Design the fixed foot of a palletizing robot; 600 a year. Heights count from the mounting plane, positions from the swing axis, x forward.

- Stand below: eight M24 on an 800 mm circle, in pairs 15° apart about the diagonals; two 25 mm pins at y = ±385, 20 mm proud, their distance not exact.
- Gear unit above, at height 180: pilot 200 × 5 mm, twelve M16 on a 320 mm circle, screwed from below. A 130 mm tube turns in its centre and needs a 160 × 12 mm seal. Its oil must drain with the arm in place.
- A 50 mm stop pin at y = 360 rocks 23.5° each way about a radial pivot at height 120.
- An 8 mm gauge pin, let down through the arm at x = 315, y = 0, enters the foot to set the swing's zero.
- Rear: a 720 × 188 mm connector plate. Cables run from it to the centre, and hands must reach two boards behind it.

Loads: 11 kN m twist and about 16 kN m tilt, estimated. The hall is dusty.

The foot must be a stiff ring, a cable tunnel and a box at once. A sand casting in ductile iron gives all three round one core; a weldment would need many plates and still the same machining.

The flange under the gear unit is 36 mm thick after facing. Twist loads each M16 with 11 / (12 × 0.16) = 5.7 kN, and tilt with 2 × 16 / (12 × 0.16) = 17 kN, both small for a 12.9 screw. The M24 bolts sit in pockets and clamp 50 mm of iron.

One pin enters a reamed hole. The other enters a slot 25.1 mm wide with 1 mm of room each way, which takes up the error in their distance.

The stop pin's pocket has ends that lean 23.5°, so the pin lies along them instead of on an edge. The rear box has 15.5 mm side walls, a window behind the plate and a 660 × 200 mm hatch on top for hands. Oil leaves sideways through the neck to an M16 plug.

The model, in CadQuery:

```python
"""Base."""

from math import acos, atan2, copysign, cos, degrees, hypot, radians, sin, tan
import cadquery as cq

STOCK, DRAFT, LEAD_IN = 4, 1.5, 0.8  # machining stock and draft of castings; chamfer of seats and shaft ends
EDGE_BREAK = 0.5  # chamfer of the cut edges that a hand meets
PITCH = {3: 0.5, 4: 0.7, 5: 0.8, 6: 1, 8: 1.25, 10: 1.5, 12: 1.75, 16: 2, 20: 2.5, 24: 3}
CLEAR = {3: 3.4, 4: 4.5, 5: 5.5, 6: 6.6, 8: 9, 10: 11, 12: 13.5, 16: 17.5, 20: 22, 24: 30}


def polar(radius, angle, centre=(0, 0)):
    return (centre[0] + radius * cos(radians(angle)), centre[1] + radius * sin(radians(angle)))


def circle_of(d, count, start=0, centre=(0, 0)):
    return [polar(d / 2, start + 360 * k / count, centre) for k in range(count)]


def grid(us, vs):
    return [(u, v) for u in us for v in vs]


CARRIER_RING, CARRIER_PILOT = (320, 12, 15), 200  # the turret reducer's M16 screws and pilot
PILOT = 5  # length of the pilots on carriers, covers and motors
GAUGE_D = 8  # each axis stands at zero when a gauge pin enters a reamed hole in both its links
GAUGE_1 = (315, 0)
BASE_FRONT, BASE_REAR, BASE_HALF, PLINTH_H, BASE_TOP, BASE_CEILING = 425, -711, 420, 80, 180, 144
BASE_BOLTS = [polar(400, 45 + 90 * k + side * 7.5) for k in range(4) for side in (-1, 1)]  # eight M24 on R400
BASE_SLEEVES = [(0, -385), (0, 385)]
BOLT_PAD, BOLT_SEAT, SLEEVE_D, SLEEVE_L = 92, 50, 25, 40
SLEEVE_PLAY, SLEEVE_SLIDE = 0.1, 1  # the second pin stands in a slot: play across it, and room each way along it
BOX_FRONT, BOX_HALF, BOX_H, BOX_WALL = -356, 390, 230, 16
PLATE_HALF = 360
PLATE_Z0 = 10
PLATE_Z1 = 198
WINDOW_HALF, WINDOW_Z0, WINDOW_Z1 = 325, 36, 172
PLATE_SCREWS = grid((-300, -100, 100, 300), (21, 187)) + grid((-346, 346), (100,))
HATCH_X = -515
HATCH_L = 200
HATCH_W = 660
LID_SCREWS = grid((HATCH_X - 114, HATCH_X + 114), (-320, -110, 110, 320))
STOP_Y = 360
STOP_Z = 120
STOP_D = 50
STOP_LEAN = 23.5
STOP_SOCKET = 80
STOP_PIVOT_D = 16
STOP_PIVOT_END = -37
EARTH_SCREW = (-530, -230)
EARTH_Z = 60
DRAIN_ANGLE, DRAIN_Z, DRAIN_START, DRAIN_MOUTH = 120, 161, 91, 258  # the oil of axis 1 runs out through the base's neck
GAUGE_PAD_Z, LIFTING_EYE = 134, (-336, 178)
BASE_BRIDGE = (-400, 58)  # cast bridge for a cable tie
GUIDE_SEAL_D = 160
GUIDE_SEAL_W = 12
PLUG_M = 16
BRIDGE_R = 10


def spot(axis, u, v, level):
    """The point at (u, v) on the plane that crosses an axis at a level."""
    return cq.Vector(*{"X": (level, u, v), "Y": (u, level, v), "Z": (u, v, level)}[axis])


def outline(rounds, axis="Z", level=0, inset=0):
    """The wire of arcs (u, v, radius), taken anticlockwise, and their common tangents."""
    rounds = [(u, v, r - inset) for u, v, r in rounds]
    pairs = list(zip(rounds, rounds[1:] + rounds[:1]))
    normals = [degrees(atan2(b[1] - a[1], b[0] - a[0]) - acos((a[2] - b[2]) / hypot(b[0] - a[0], b[1] - a[1]))) for a, b in pairs]
    edges = []
    for k, (a, b) in enumerate(pairs):
        start, end = normals[k - 1], normals[k]
        turn = (end - start) % 360
        arc = [spot(axis, *polar(a[2], angle, a), level) for angle in (start, start + turn / 2, end)]
        edges += [cq.Edge.makeThreePointArc(*arc), cq.Edge.makeLine(arc[2], spot(axis, *polar(b[2], end, b), level))]
    return cq.Wire.assembleEdges(edges)


def oblong(u0, u1, v0, v1, r):
    return [(u0 + r, v0 + r, r), (u1 - r, v0 + r, r), (u1 - r, v1 - r, r), (u0 + r, v1 - r, r)]


def slab(rounds, axis, root, *ends, edge=0, draft=DRAFT):
    """A cast wall, pad or pocket: the outline at the root, drafted toward one end or two, where the edge is rounded."""
    sections = [outline(rounds, axis, level, abs(level - root) * tan(radians(draft))) for level in sorted((root, *ends))]
    wall = cq.Workplane(obj=cq.Solid.makeLoft(sections, True)).clean()
    if edge:
        along = spot(axis, 0, 0, 1)
        wall = wall.edges().filter(lambda e: any(abs(e.Center().dot(along) - end) < 0.01 for end in ends)).fillet(edge)
    return wall


def spun(points, axis="Z", at=(0, 0)):
    """A body of revolution through (radius, level); a third number rounds that corner."""
    section = cq.Sketch().polygon([p[:2] for p in points + points[:1]])
    for p in points:
        if len(p) == 3:
            section = section.reset().vertices(cq.selectors.NearestToPointSelector((p[0], p[1], 0))).fillet(p[2])
    across, along = spot(axis, 1, 0, 0), spot(axis, 0, 0, 1)
    plane = cq.Plane(spot(axis, *at, 0), across, across.cross(along))
    return cq.Workplane(plane).placeSketch(section.reset()).revolve(360, (0, 0, 0), (0, 1, 0))


def boss(axis, at, radius, root, end, edge=3, draft=DRAFT):
    """A round cast boss or cored hole with this radius at its end."""
    corner = (radius, end, edge) if edge else (radius, end)
    return spun([(0, root), (radius + abs(end - root) * tan(radians(draft)), root), corner, (0, end)], axis, at)


TAP_RUN_OUT = 3  # pitches of drilled hole under a thread


def drilled(d, top, bottom, tip=0):
    """The section of a round hole; the tip is the depth of its point over its radius."""
    return [(0, top), (d / 2, top), (d / 2, bottom), (0, bottom + copysign(tip * d / 2, bottom - top))]


def seat(d, top, bottom):
    """The section of a seat that opens upward, with its lead-in."""
    return [(0, top), (d / 2 + LEAD_IN, top), (d / 2, top - LEAD_IN), (d / 2, bottom), (0, bottom)]


def tapped(d, top, bottom, pitch=0):
    """The section of a threaded hole and the drilled hole under it."""
    pitch = pitch or PITCH[d]
    inward = copysign(1, bottom - top)
    core, floor = d / 2 - pitch / 2, bottom + inward * TAP_RUN_OUT * pitch
    return [(0, top), (d / 2, top), (d / 2, bottom), (core, bottom), (core, floor), (0, floor + inward * 0.6 * core)]


def sink(body, section, *places, axis="Z", turn=0):
    """Takes a turned section off the body at each place, turned about z."""
    tools = [spun(section, axis, at).rotate((0, 0, 0), (0, 0, 1), turn).val() for at in places]
    return body.cut(cq.Workplane().newObject(tools))


def broken(body, level, *places):
    """Breaks the edges of the level faces, along the outline nearest to each place."""
    rims = body.faces("|Z").filter(lambda face: abs(face.Center().z - level) < 0.01).wires().vals()
    nearest = [min(rims, key=lambda rim: rim.distance(cq.Vertex.makeVertex(*at, level))) for at in places]
    return body.newObject(nearest).edges().chamfer(EDGE_BREAK)


PLINTH = [(BASE_FRONT - 290, 290 - BASE_HALF, 290), (BASE_FRONT - 290, BASE_HALF - 290, 290), (-290, BASE_HALF - 80, 70), (-440, 300, 70), (-440, -300, 70), (-290, 80 - BASE_HALF, 70)]


def base_room():
    """The plinth's hollow underside, the connector box's inside, its tunnel and the dome under the reducer."""
    room = slab([(x, y, r - 24) for x, y, r in PLINTH if x > BOX_FRONT], "Z", -STOCK, PLINTH_H - 24, edge=10)
    for at in BASE_BOLTS + BASE_SLEEVES:
        room = room.cut(slab([(*at, 30), (1.25 * at[0], 1.25 * at[1], 12)], "Z", PLINTH_H, -10))
    x, top = BASE_BRIDGE
    return (
        room
        .union(slab(oblong(BASE_REAR + 22, BOX_FRONT - BOX_WALL, BOX_WALL - BOX_HALF, BOX_HALF - BOX_WALL, 24), "Z", BOX_WALL, BOX_H - 20, edge=8))
        .union(slab(oblong(-WINDOW_HALF, WINDOW_HALF, WINDOW_Z0, WINDOW_Z1, 20), "X", BASE_REAR + 40, BASE_REAR - 60, draft=0))
        .union(slab(oblong(HATCH_X - HATCH_L / 2, HATCH_X + HATCH_L / 2, -HATCH_W / 2, HATCH_W / 2, 20), "Z", BOX_H - 40, BOX_H + 50))
        .union(slab(oblong(-420, -120, -130, 130, 30), "Z", BOX_WALL + 2, 128, edge=20))
        .union(spun([(0, -50), (340, -50), (346, -STOCK), (338, 62, 12), (280, 104, 30), (226, 120, 12), (218, BASE_CEILING - STOCK, 8), (72, BASE_CEILING - STOCK, 8), (68, BASE_TOP + 50), (0, BASE_TOP + 50)]))
        .cut(boss("Z", EARTH_SCREW, 14, 0, EARTH_Z, draft=5))
        .cut(cq.Workplane().box(80, 2 * BRIDGE_R, top).edges("|Y").fillet(12).translate((x, 0, top / 2)))
        .union(cq.Workplane().box(44, 40, top - BOX_WALL - 20).edges("|Y").fillet(8).translate((x, 0, (top + BOX_WALL - 12) / 2)))
    )


def stop_socket():
    """The stop pin's pocket, whose leaning ends it lies against."""
    sections = []
    for z, lean_z, half_w in ((-38, 18, 26), (22, 22, 27.5), (STOP_SOCKET + 10, STOP_SOCKET + 10, 29.3)):
        half_l = lean_z * tan(radians(STOP_LEAN)) + STOP_D / 2 / cos(radians(STOP_LEAN)) + 0.05
        sections.append(outline(oblong(-half_l, half_l, STOP_Y - half_w, STOP_Y + half_w, half_w - 4), "Z", STOP_Z + z))
    return cq.Workplane(obj=cq.Solid.makeLoft(sections, True)).clean()


def base_skin():
    base = (
        slab(PLINTH, "Z", -STOCK, PLINTH_H, edge=16)
        .union(spun([(0, 60), (390, 60), (388, 72), (296, 126, 40), (262, 136, 12), (256, BASE_TOP + STOCK), (0, BASE_TOP + STOCK)]))
        .union(slab(oblong(BASE_REAR + 3, BOX_FRONT, -BOX_HALF, BOX_HALF, 26), "Z", -STOCK, BOX_H - 3, edge=16))
        .union(slab(oblong(-PLATE_HALF - 4, PLATE_HALF + 4, PLATE_Z0 - 4, PLATE_Z1 + 4, 12), "X", BASE_REAR + 20, BASE_REAR, edge=2))  # pad for the connector plate
        .union(slab(oblong(HATCH_X - 128, HATCH_X + 128, -360, 360, 26), "Z", BOX_H - 12, BOX_H + STOCK))
        .union(slab(oblong(-410, -150, -152, 152, 45), "Z", 40, 148, edge=30))  # hump over the tunnel
    )
    for a, b in zip(BASE_BOLTS[::2], BASE_BOLTS[1::2]):
        base = base.union(slab([(*a, 50), (*b, 50)], "Z", 60, BOLT_PAD, edge=8, draft=12))
    for side in (-1, 1):  # ribs between the box and the plinth, with the lifting eyes
        base = base.union(slab([(-384, 62, 12), (-304, 62, 12), (*LIFTING_EYE, 27), (-384, 193, 12)], "Y", side * 368, side * 354, side * 382, edge=6, draft=0))
    base = (
        base
        .union(slab(oblong(-88, 88, STOP_Y - 47, STOP_Y + 47, 42), "Z", 60, STOP_Z + STOP_SOCKET, edge=5))
        .union(slab(oblong(240, 335, -44, 44, 8), "Z", 90, GAUGE_PAD_Z, edge=3))  # pad for the gauge of axis 1, and its ramp
        .union(cq.Workplane("XZ").polyline([(325, 70), (392, 70), (325, 132)]).close().extrude(38, both=True).edges("|Y").fillet(2))
        .cut(stop_socket())
    )
    for at in BASE_BOLTS:
        base = base.cut(boss("Z", at, 21, 110, BOLT_SEAT + STOCK))
    return base


base = base_skin().cut(base_room())

# mounting face
base = base.cut(cq.Workplane(origin=(-143, 0, -STOCK)).box(1150, 850, STOCK, centered=(True, True, False)))
base = broken(base, 0, (BASE_FRONT, 0))

# screw face and carrier screws
base = sink(base, drilled(370, BASE_CEILING - STOCK, BASE_CEILING), (0, 0))
base = sink(base, drilled(CLEAR[16], BASE_CEILING, BASE_TOP + STOCK + 1), *circle_of(*CARRIER_RING))

# locating pin and slot
base = sink(base, drilled(SLEEVE_D, 0, SLEEVE_L / 2 + 2, tip=0.6), BASE_SLEEVES[0])
slot_w = SLEEVE_D + SLEEVE_PLAY
base = base.cut(cq.Workplane(origin=(*BASE_SLEEVES[1], 0)).slot2D(slot_w + 2 * SLEEVE_SLIDE, slot_w, 90).extrude(SLEEVE_L / 2 + 2))

# lid face
base = base.cut(cq.Workplane(origin=(HATCH_X, 0, BOX_H)).box(260, 724, STOCK, centered=(True, True, False)))
base = broken(base, BOX_H, (HATCH_X, HATCH_W / 2), (HATCH_X, BOX_HALF))

# reducer face, carrier pilot and seal seat
base = sink(base, drilled(524, BASE_TOP + STOCK, BASE_TOP), (0, 0))
base = broken(base, BASE_TOP, (BASE_FRONT, 0))
base = sink(base, seat(CARRIER_PILOT, BASE_TOP, BASE_TOP - PILOT - 1), (0, 0))
base = sink(base, seat(GUIDE_SEAL_D, BASE_TOP - PILOT - 1, BASE_TOP - PILOT - 1 - GUIDE_SEAL_W), (0, 0))

# bolt pockets and bolt holes
base = sink(base, drilled(52, 100, BOLT_SEAT), *BASE_BOLTS)
base = broken(base, BOLT_PAD, *BASE_BOLTS)
base = sink(base, drilled(CLEAR[24], BOLT_SEAT, -0.5), *BASE_BOLTS)

# lid screws
base = sink(base, tapped(6, BOX_H, BOX_H - 11), *LID_SCREWS)

# stop pin's pivot
base = sink(base, drilled(STOP_PIVOT_D, STOP_Y + 46, STOP_Y + STOP_PIVOT_END - 1), (0, STOP_Z), axis="Y")

# earth screw
base = sink(base, tapped(6, EARTH_Z, EARTH_Z - 14), EARTH_SCREW)

# gauge hole
base = sink(base, drilled(GAUGE_D, GAUGE_PAD_Z, GAUGE_PAD_Z - 16, tip=0.6), GAUGE_1)

# lifting eyes
for side in (-1, 1):
    base = sink(base, drilled(18, side * 383, side * 348), LIFTING_EYE, axis="Y")

# plate screws
base = sink(base, tapped(6, BASE_REAR, BASE_REAR + 14), *PLATE_SCREWS, axis="X")

# sump, oil way and drain plug
base = sink(base, drilled(12, BASE_TOP - PILOT - 1, DRAIN_Z, tip=0.6), (DRAIN_START, 0), turn=DRAIN_ANGLE)
base = sink(base, drilled(PLUG_M - 1.5, DRAIN_MOUTH + 3, DRAIN_START - 2, tip=0.6), (0, DRAIN_Z), axis="X", turn=DRAIN_ANGLE)
base = sink(base, tapped(PLUG_M, DRAIN_MOUTH + 3, DRAIN_MOUTH - 16, pitch=1.5), (0, DRAIN_Z), axis="X", turn=DRAIN_ANGLE)

result = base
```
